Where a greased steering shaft slides out of its tube, grit must stay out and grease in. Zero is the tube's open end.

- Tube: 29 mm outside, with a groove 28 mm in diameter from 3 to 5 mm behind the end.
- Shaft: smooth, 19.4 mm, sliding 50 mm through the wiper.
- The wiper must first pass over teeth 24.9 mm across.
- A heat sleeve of 32 mm bore lies round it. A hub comes within 10 mm of the tube's end.
- It should hold the slide against 20 N, and let it move by hand below 150 N.
- Air from -40 to 80 C, with salt water.
- 20,000 a year.

Nitrile rubber stands the grease and stretches the two fifths needed to pass the teeth (24.9 / 17.8 = 1.40). It must be a low-acrylonitrile grade with ozone protection: common nitrile stiffens near -30 C, and cracks in open air when kept stretched. It is pressed in a mould that parts at the shoulder.

A 6 mm skirt with a 1 mm wall hugs the tube, moulded 0.8 mm smaller in diameter than what it grips. Its bead, 1.4 mm wide, snaps into the groove, and a flared edge behind the bead leads it over the tube. Stretched on, the skirt measures about 31 mm and clears the sleeve.

The front is a 4 mm thick ring with a 17.8 mm bore, so it squeezes the shaft by 1.6 mm on diameter. A 2 mm ring with an 18.6 mm bore would drag at an estimated 10 N, only half of the 20 N wanted. Twice the thickness and twice the squeeze give about 40 N, well below 150 N. Grease and ageing may take more than half of that, so before the mould is cut, a trial ring must hold 20 N on a greased shaft. The ring stops 6 mm short of the hub. As the shaft is drawn out, the bead must carry the same 40 N on a step only 0.5 mm high, about 0.9 MPa; if it rolls out of its groove in the trial, the skirt must also be glued to the tube.

The model, in CadQuery:

```python
"""Wiper. z = 0 at the tube's end; skirt, bead and lip are a little smaller than what they grip."""

import cadquery as cq

TUBE_D = 29
RING_D, RING_W, RING_BACK = 28, 2, 5  # groove for the wiper's bead, from the tube's end
STEM_D = 17.5
STOP_D = STEM_D + 2
PLAY = 0.1
SHAFT_D = STOP_D - PLAY
WIPER_WALL, WIPER_SKIRT, WIPER_LIP, SKIRT_GRIP, LIP_GRIP = 1, 6, 4, 0.8, 1.6  # the lip's drag holds the slide

r, bead, low = (TUBE_D - SKIRT_GRIP) / 2, (RING_D - SKIRT_GRIP) / 2, -RING_BACK + 0.4

result = (
    cq.Workplane("XZ")
    .polyline([
        (0, 0), (r, 0), (r, RING_W - RING_BACK - 0.2), (bead, RING_W - RING_BACK - 0.2), (bead, low), (r + 0.5, -WIPER_SKIRT),
        (r + WIPER_WALL, -WIPER_SKIRT), (r + WIPER_WALL, WIPER_LIP), (0, WIPER_LIP),
    ])
    .close()
    .revolve(360, (0, 0), (0, 1))
    .faces(">Z").edges().fillet(1)
    .faces(">Z").workplane(origin=(0, 0, 0)).hole(SHAFT_D - LIP_GRIP)
)
```
